- A landing-gear brace is a 6.35 mm round bar with an M3 eye bolt screwed into each end. Turning the bolts sets the brace's length; this piece then keeps it.
- Bar: square end face, tapped M3 on its axis.
- Eye bolt: M3 stud on the same axis, threaded over its last 30 mm, of which up to 12 mm is in the bar.
- Load: 150 N along the brace in a hard landing, with constant vibration.
- The slender stud should also be kept from bending right at the bar's end.
- Room: 16 mm in diameter.
- Outdoors; adjusted by hand in the field.
- Forty a year.

A plain M3 nut would lock the thread but leave the stud bare where it enters the bar. This sleeve does both jobs. Its M3 thread runs along the eye bolt until the floor of its socket jams against the bar's end face.

The socket is 6.5 mm in diameter and 16 mm deep, so it laps the 6.35 mm bar by two and a half diameters. The play is only 0.15 mm, so the bar backs up the stud if the brace is knocked sideways. The thread is 10 mm long, over three diameters, which is ample in aluminium. With up to 12 mm in the bar and 10 mm here, 22 of the stud's 30 mm are used, and the other 8 mm lets the sleeve back off the bar's end. The brace's length is adjusted by how deep the stud sits in the bar. At least 6 mm, two diameters, must stay in there, which gives 6 mm of adjustment at each end. The sleeve hides that depth, but the thread outside it tells: no more than 14 mm may show when the sleeve is tight.

It is turned from 6061 bar, 26 mm long and 10 mm in diameter, which leaves a 1.75 mm wall round the socket. A collar 12 mm across and 7 mm long stands at the threaded end. There are no flats, so it is tightened with soft-jawed pliers.

The part in FreeCAD (millimetres):

```python
"""Lock sleeve."""

import FreeCAD as App
import Part
from FreeCAD import Vector

Z = Vector(0, 0, 1)
EDGE = 0.3

LOCK_SLEEVE_L, LOCK_SLEEVE_LAP = 26, 16
# a jam nut on the eye bolt, which keeps the brace's length
LOCK_SLEEVE = [
    (0, 0),
    (12 / 2 - EDGE, 0),
    (12 / 2, EDGE),
    (12 / 2, 7 - EDGE),
    (12 / 2 - EDGE, 7),
    (10 / 2, 7),
    (10 / 2, LOCK_SLEEVE_L - EDGE),
    (10 / 2 - EDGE, LOCK_SLEEVE_L),
    (0, LOCK_SLEEVE_L),
    (0, 0),
]


def rod(at, along, d, length):
    return Part.makeCylinder(d / 2, length, at, along)


section = Part.Face(Part.makePolygon([Vector(r, 0, z) for r, z in LOCK_SLEEVE]))
part = section.revolve(Vector(0, 0, 0), Z, 360)

holes = [
    rod(Vector(0, 0, LOCK_SLEEVE_L), -Z, 6.5, LOCK_SLEEVE_LAP),
    rod(Vector(0, 0, 0), Z, 3, LOCK_SLEEVE_L - LOCK_SLEEVE_LAP),
]
for hole in holes:
    part = part.cut(hole)

result = part.removeSplitter()
Part.show(result)
```
